- Anchors the lower end of a helper spring to a drone's leg strut.
- The strut is a thin aluminium tube, 22 mm outside with a 0.6 mm wall. It has no hole here and should get none.
- Datum: strut axis. The spring hooks on a 4 mm shoulder screw with an M3 thread, 16.5 mm outboard. Its axis lies across the strut, and its shoulder seats 4.5 mm in front of the strut's axis. The spring's hook lies 6.2 mm out from that seat.
- Spring pull: about 15 N, nearly along the strut. It varies each time the leg swings.
- The position along the strut is set at assembly.
- Dry, dusty field use; 400 a year.

With no hole allowed in the strut, the collar holds by friction. It is a split ring with a 22 mm bore, closed by an M3 pinch screw.

The spring pulls 16.5 mm outboard of the axis and 4.5 + 6.2 = 10.7 mm in front of it, which is 19.7 mm off the axis, so it also tries to tip the ring: 15 N × 19.7 mm = 0.30 N m. A height of 8 mm gives the grip some length against that, and spreads the pinch over the thin tube.

Two ears reach 19.5 mm from the axis. The outboard one is tapped M3 for the spring's screw, and its 9 mm width puts the seat 4.5 mm in front. The opposite ear is split by a 2 mm slit, with clearance in one half and thread in the other. The ring's wall is only 1.5 mm, so it closes easily, and 2.8 mm fillets lead into the ears.

The outline is constant through the height: laser-cut from 6061 plate, then bored, drilled and slit.

The part in CadQuery (millimetres):

```python
"""Spring collar."""

import cadquery as cq

M3_CLEAR = 3.3
STRUT_D = 22
COLLAR_D = 25
COLLAR_T = 8
COLLAR_HOLE = 16.5
COLLAR_EAR = 19.5
COLLAR_W = 9
COLLAR_SLIT = 2

# Ring with two ears
body = (
    cq.Workplane("XY")
    .circle(COLLAR_D / 2)
    .extrude(COLLAR_T)
    .union(cq.Workplane("XY").rect(2 * COLLAR_EAR, COLLAR_W).extrude(COLLAR_T))
)
body = body.edges("|Z and (<X or >X)").fillet(0.5)
body = (
    body.edges("|Z")
    .edges(cq.selectors.BoxSelector((-COLLAR_D / 2, -COLLAR_D / 2, 0), (COLLAR_D / 2, COLLAR_D / 2, COLLAR_T)))
    .fillet(2.8)
)

# Strut bore and clamping slit
bore = cq.Workplane("XY").circle(STRUT_D / 2).extrude(COLLAR_T)
slit = (
    cq.Workplane("XY")
    .box(COLLAR_EAR, COLLAR_SLIT, COLLAR_T, centered=(False, True, False))
    .translate((-COLLAR_EAR, 0, 0))
)

# Screw holes across the ears, with clearance on one side of the slit
ears = cq.Workplane("XZ", origin=(0, 0, COLLAR_T / 2))
screws = ears.pushPoints([(COLLAR_HOLE, 0), (-COLLAR_HOLE, 0)]).circle(1.5).extrude(COLLAR_W / 2, both=True)
clearance = (
    cq.Workplane("XZ", origin=(-COLLAR_HOLE, 0, COLLAR_T / 2))
    .circle(M3_CLEAR / 2)
    .extrude(COLLAR_W)
)

result = body.cut(bore).cut(slit).cut(screws).cut(clearance)
```
